This housing encloses a 6 kW servomotor that turns a handling arm on its base; 150 a year, splashed and dusty. Measured from its mounting face, a 180 mm pilot reaches 5 mm forward into the gearbox, and four M12 screws on 215 hold it. Inside come a 100 × 10 mm seal from -5, a 100 × 25 bearing at 8 behind a circlip, and a glued stator of 165 × 110 at 72, with windings 28 mm beyond each end. A bearing shield of 176 × 23 follows at 216; it passes on 80 N m from the brake behind it. A cap closes the end at 328 with four M5 at (±47, ±94). Two sockets stand on one side at 286, with M4 on a 44 mm square and M3 on 31. The stator's heat must leave through the wall, and it turns against 56 N m.

Heat decides the material: the stator is glued into the wall, so the wall should conduct well. The housing is sand cast in aluminium A356, then turned and bored so that pilot, bearing seat and stator bore share one axis.

The seal and the front bearing sit in a 100 mm bore that ends at an 88 mm lip. Behind the lip the bore steps up to 159, 165 and 176 mm, so that stator and shield go in from the rear. The step at 72 mm stops the stator.

Outside, a 194 mm round body has four flats, 204 across and 116 wide. The flats carry the sockets and the cap's screws. Between them the round part leaves 1.5 mm beside the 18 mm heads of the M12 screws. The wall over the stator is 14.5 mm at the round and 19.5 at the flats. The flange is 202 mm square and 20 thick.

Three countersunk M6 screws go through the wall into the shield's rim. The brake's torque loads each with 80 / 0.088 / 3 = 300 N in shear.

The part in FreeCAD (millimetres):

```python
"""Base motor housing."""

import math
import FreeCAD as App
import Part
from FreeCAD import Vector

PLAY = 0.06
SNUG = 0.012
PITCH = {3: 0.5, 4: 0.7, 5: 0.8, 6: 1, 8: 1.25, 10: 1.5, 12: 1.75, 16: 2, 20: 2.5, 24: 3}
CLEAR = {3: 3.4, 4: 4.5, 5: 5.5, 6: 6.6, 8: 9, 10: 11, 12: 13.5, 16: 17.5, 20: 22, 24: 26}
SUNK_HEAD = 2.24  # of a countersunk screw, in diameters
X, Y, Z = Vector(1, 0, 0), Vector(0, 1, 0), Vector(0, 0, 1)

# the motor
across, rib, core = 204, 116, 194
flange_t, pcd, screw, pilot = 20, 215, 12, 180
length, stator, stack, winding, room, tail = 328, 165, 110, 28, 176, 112
front_d, front_width = 100, 25  # ball bearing 6309-2RS
rear_width = 17  # ball bearing 6207-2RS
circlip_d, circlip_t = 102, 2.5  # the groove's diameter, the ring's thickness

bearing_at = 5.5 + circlip_t  # the front bearing lies behind the seal and a circlip
shield_at = length - tail
shield_t = rear_width + 6
stack_at = shield_at - 6 - winding - stack
a = across / 2
wall = (across - room) / 2


def polar(r, angle):
    return r * math.cos(math.radians(angle)), r * math.sin(math.radians(angle))


def slab(width, depth, z0, z1, radius):
    """A block about the z axis, with rounded upright edges."""
    box = Part.makeBox(width, depth, z1 - z0, Vector(-width / 2, -depth / 2, z0))
    upright = [e for e in box.Edges if e.BoundBox.ZLength > (z1 - z0) / 2]
    return box.makeFillet(radius, upright)


def turned(profile):
    """Points (diameter, z), revolved about the z axis."""
    points = [Vector(d / 2, 0, z) for d, z in profile]
    face = Part.Face(Part.makePolygon(points + points[:1]))
    return face.revolve(Vector(0, 0, 0), Z, 360)


def drilled(profile, at, way):
    """A turned cutter at a point of a face that looks this way."""
    hole = turned(profile)
    hole.Placement = App.Placement(at, App.Rotation(Z, way))
    return hole


def through(at, way, d, depth):
    return Part.makeCylinder(d / 2, depth + 1, at + way, way * -1)


def tapped(at, way, size, depth):
    drill = size - PITCH[size]
    end = depth + 3 * PITCH[size]
    return drilled([(0, 1), (size, 1), (size, -depth), (drill, -depth), (drill, -end), (0, -end - 0.3 * drill)], at, way)


def countersunk(at, way, size, depth):
    head, d = SUNK_HEAD * size, CLEAR[size]
    return drilled([(0, 1), (head + 2, 1), (d, (d - head) / 2), (d, -depth), (0, -depth)], at, way)


# the casting, with the flange's face and pilot turned
spigot = pilot - PLAY
housing = Part.makeCylinder(core / 2, length - 4, Vector(0, 0, 4)).multiFuse([
    slab(across, rib, 4, length, 5),
    slab(rib, across, 4, length, 5),
    slab(across - 2, across - 2, 0, flange_t, 0.09 * across),
    turned([(0, -5), (spigot - 1, -5), (spigot, -4.5), (spigot, 0), (0, 0)]),
]).removeSplitter()

# the bore, with the circlip's groove in front of the bearing
seat = front_d - SNUG
bore = turned([
    (0, -5), (seat + 1, -5), (seat, -4.5),
    (seat, bearing_at - circlip_t - 0.15), (circlip_d, bearing_at - circlip_t - 0.15),
    (circlip_d, bearing_at), (seat, bearing_at),
    (seat, bearing_at + front_width), (front_d - 12, bearing_at + front_width),
    (front_d - 12, 12 + front_width), (stator - 6, 12 + front_width),
    (stator - 6, stack_at), (stator, stack_at),
    (stator, shield_at), (room, shield_at),
    (room, length - 0.5), (room + 1, length), (0, length),
])
housing = housing.cut(bore)

holes = []
for k in range(4):
    holes.append(through(Vector(*polar(pcd / 2, 45 + 90 * k), 0), -Z, CLEAR[screw], flange_t + 1))

# cap screws
for x in (-1, 1):
    for y in (-1, 1):
        holes.append(tapped(Vector(x * (rib / 2 - 11), y * (a - 8), length), Z, 5, 11))

# the power and the signal socket: x, pitch, screw, lead hole; M40 and M23
for x, pitch, size, lead_hole in ((-26, 44, 4, 20), (30, 31, 3, 14)):
    centre = Vector(x, -a, length - 42)
    holes.append(through(centre, -Y, lead_hole, wall + 10))
    for i in (-1, 1):
        for j in (-1, 1):
            holes.append(tapped(centre + Vector(i * pitch / 2, 0, j * pitch / 2), -Y, size, 2 * size - 1.5))

# the three countersunk screws that go through the housing into the shield's rim, and take the brake's torque in shear
for angle in (0, 90, 180):
    holes.append(countersunk(Vector(*polar(a, angle), shield_at + shield_t / 2), Vector(*polar(1, angle), 0), 6, wall + 1))

result = housing.cut(holes)
Part.show(result)
```
